Design the part that holds the camera in a foam drone's nose and lets cooling air in around it. Measure from the lens axis at the nose recess's floor: x across, y up, z forward, in mm.

- Camera: 7 g, 19 square, body from z −7 to 6; lens 12 in diameter, reaching z 14; an M2 thread in each side at z −3.5.
- Recess: 15 deep, half width 17 at y −27 and 22.5 at y 13. It is open below: its floor ends at about y −20.5.
- An air tunnel opens in its floor, half width 16.5 at y −17.5 and 20.3 at y 11. The part seats on the rim that remains.
- Air inlet: at least 100 mm².
- It takes light knocks in landing and stands full sun.
- It comes out for service.
- Yearly need: 10,000.

A 1.2 plate covers the tunnel and overlaps its rim by 1.6 to 2, which is the taping face. From it a box rises to z 12 round the camera. The box therefore ends 3 behind the nose's tip, and only the lens reaches past it, through a 12.6 hole.

Two cheeks, 1.45 thick and 10 high, run back into the tunnel beside the camera. Their 2.2 slots for the side screws are open at the rear, so the mould needs no slides: everything draws along the lens axis. The cheeks' inner faces start 9.7 from the axis, flush with the camera's pocket in front of them. At 9.65 the cheeks would be a full 1.5 thick, but each one's root would catch the core by 0.05.

Beside the box are two inlets of 4 x 16, together about 124 mm².

The part is injection-moulded in ASA, which keeps its colour and toughness in the sun. The front edges of the box taper inward, so a knock glances off.

The part in CadQuery (millimetres):

```python
"""Camera housing. Along z from the recess's floor toward the nose, about the lens."""

import cadquery as cq

WALL = 1.2  # moulded shells
NOSE_DEPTH = 15
CAMERA_Z, CAMERA_SIDE, CAMERA_Y, CAMERA_SCREW_Y, LENS_D = 31, 19, (9, 22), 18.5, 12  # micro camera, 19 mm cheeks
SCREW = (2, 1.6, 2.2)


def both_sides(points):
    """An outline that is symmetric about its second axis, from one half."""
    return [*points, *((-u, v) for u, v in reversed(points) if u)]


def square_loft(sections):
    """A ruled loft through rounded squares, each given by half its side, its z and its corner radius."""
    sketches = [
        cq.Sketch().rect(2 * half, 2 * half).vertices().fillet(r).moved(cq.Location(cq.Vector(0, 0, z)))
        for half, z, r in sections
    ]
    return cq.Workplane("XY").placeSketch(*sketches).loft(ruled=True)


def lens_hood_room():
    return square_loft(((9.3, 5, 2), (9.2, 7.5, 2), (7.6, 10.7, 3.5)))


inner, front, rear = CAMERA_SIDE / 2 + 0.15, NOSE_DEPTH - 3, NOSE_DEPTH - CAMERA_Y[1]
box = inner + 1.75

housing = (
    cq.Workplane("XY")
    .polyline(both_sides([(17.8, 11.5 - CAMERA_Z), (22.3, 43.8 - CAMERA_Z)]))
    .close()
    .extrude(WALL)
    .edges("|Z")
    .fillet(5)
)
housing = housing.union(square_loft(((box, 1, 2), (box - 0.3, front - 4.5, 2), (box - 2.8, front, 4))))

cheek_x = inner + 0.775
for side in (-1, 1):
    cheek = cq.Workplane("XY").center(side * cheek_x, 0).rect(1.45, 10).extrude(rear, taper=0.5)
    housing = housing.union(cheek)  # flush with the pocket, so that the core draws

pocket = (
    cq.Workplane("XY")
    .rect(2 * (inner + 0.05), 2 * (inner + 0.05))
    .extrude(NOSE_DEPTH - CAMERA_Y[0] + 0.3, taper=0.6)
)
lens = cq.Workplane("XY").circle((LENS_D + 0.6) / 2).extrude(front)
housing = housing.cut(pocket).cut(lens_hood_room()).cut(lens)

# open slots for the camera's side screws
slots = (
    cq.Workplane("YZ")
    .center(0, NOSE_DEPTH - CAMERA_SCREW_Y - 3)
    .slot2D(6 + SCREW[2], SCREW[2], 90)
    .extrude(15, both=True)
)
housing = housing.cut(slots)

for side in (-1, 1):  # air inlets
    inlet = cq.Workplane("XY").center(side * 14.6, -1).rect(4, 16).extrude(WALL).edges("|Z").fillet(1.5)
    housing = housing.cut(inlet)

result = housing
```
